Background: a rover's wheel yoke hangs from a ball bearing under the deck, and a steering lever sits between the two. One part joins all three.

Heights are from the top of the yoke.

1. Yoke: head 8 mm thick, bore 5.98 mm, crossed by a 2.5 mm spring pin 4 mm below the top.
2. Lever: hub 6 mm thick, bore 8 mm, its middle at 25 mm, crossed by a pin of the same size.
3. Bearing: 6 x 15 x 5 mm, lower face at 40 mm, inner ring a sliding fit. A washer and M3 screw from above hold the ring.
4. The lever turns the yoke with up to 4.1 N m, when a wheel strikes a kerb. The wheel's 38 N pushes up against the bearing.
5. The lever is slid on from above, before the bearing.

Quantity: 600 a year.

All three neighbours are round and on one axis, so this is a turned pin, 52.8 mm long, with its thickest part in the middle: 5.96 mm in the yoke, 7.98 mm through the lever and 5.99 mm in the bearing. One shoulder sits on the yoke and the other carries the bearing's inner ring.

The material is settled at the lower cross hole. A 5.96 mm shaft with a 2.5 mm hole has a torsion modulus of about 27 mm³, so 4.1 N m gives some 150 MPa of shear. That is close to yield for 6061 and about half of it for 7075-T6.

The top ends 0.2 mm below the bearing's upper face, so the screw clamps the ring and not the pin. Its M3 thread is 7 mm deep. Both cross holes are drilled in one jig, which keeps lever and yoke in line.

The model, in CadQuery:

```python
"""Kingpin. z is the height above the ground: the yoke's top, from which the brief measures, is at z = 130."""

import math
import cadquery as cq

LEAD_IN = 0.3
TAP_DRILL = {3: 2.5, 4: 3.3, 10: 9}  # M10 is fine, 1 a turn


def tan(degrees):
    return math.tan(math.radians(degrees))


PLATE_T = 1.5  # thickness of the deck
DECK_Z = 178
DECK_UNDER = DECK_Z - PLATE_T
DOWEL_TIGHT = 0.02
STRUT_TOP_Z = 126
YOKE_HEAD = (122, 130)
CROSS_PIN = 2.5
FOOT_PIN = (6, 14)
TOP_BEARING = (6, 8.9, 15, 5)
SLIDE = 0.01
HOUSING_H = 6.5
HOUSING_Z = DECK_UNDER - HOUSING_H
LEVER_Z = 152
LEVER_T = 6
KINGPIN_D, KINGPIN_SPIGOT, KINGPIN_TAPPED, SLIP = 8, FOOT_PIN[0] - DOWEL_TIGHT, (7, 9), 0.02  # bores of lever and yoke, and the pin is SLIP smaller; the yoke's is reamed in one pass with the seat of a 6 mm dowel pin in its foot


def turned(*profile):
    """A body of revolution about z, from its section as (radius, z)."""
    return cq.Workplane("XZ").polyline(profile).close().revolve(360, (0, 0, 0), (0, 1, 0))


def solid_of(outside):
    return turned((0, outside[0][1]), *outside, (0, outside[-1][1]))


def plain(diameter, z0, z1, edge=LEAD_IN):
    """The side of a cylinder with chamfered ends; a negative edge gives a bore's."""
    r = diameter / 2
    return [(r - edge, z0), (r, z0 + abs(edge)), (r, z1 - abs(edge)), (r - edge, z1)]


def tapped(size, depth, drilled):
    """A blind tapped hole, down from z = 0."""
    core = TAP_DRILL[size] / 2
    return turned((0, 0), (0, -drilled - core * tan(31)), (core, -drilled), (core, -depth), (size / 2, -depth), (size / 2, 0))


KINGPIN_TOP = HOUSING_Z + TOP_BEARING[3] - 0.2
KINGPIN_OUTSIDE = [*plain(KINGPIN_SPIGOT - SLIP, YOKE_HEAD[0], YOKE_HEAD[1] + LEAD_IN)[:3], *plain(KINGPIN_D - SLIP, YOKE_HEAD[1], HOUSING_Z),
                   *plain(TOP_BEARING[0] - SLIDE, HOUSING_Z - 0.7, KINGPIN_TOP, 0.7)[1:]]
KINGPIN_PINS = (STRUT_TOP_Z, LEVER_Z + LEVER_T / 2)

cross_holes = (
    cq.Workplane("XZ")
    .pushPoints([(0, z) for z in KINGPIN_PINS])
    .circle(CROSS_PIN / 2)
    .extrude(KINGPIN_D / 2, both=True)
)

result = (
    solid_of(KINGPIN_OUTSIDE)
    .cut(tapped(3, *KINGPIN_TAPPED).translate((0, 0, KINGPIN_TOP)))
    .cut(cross_holes)
)
```
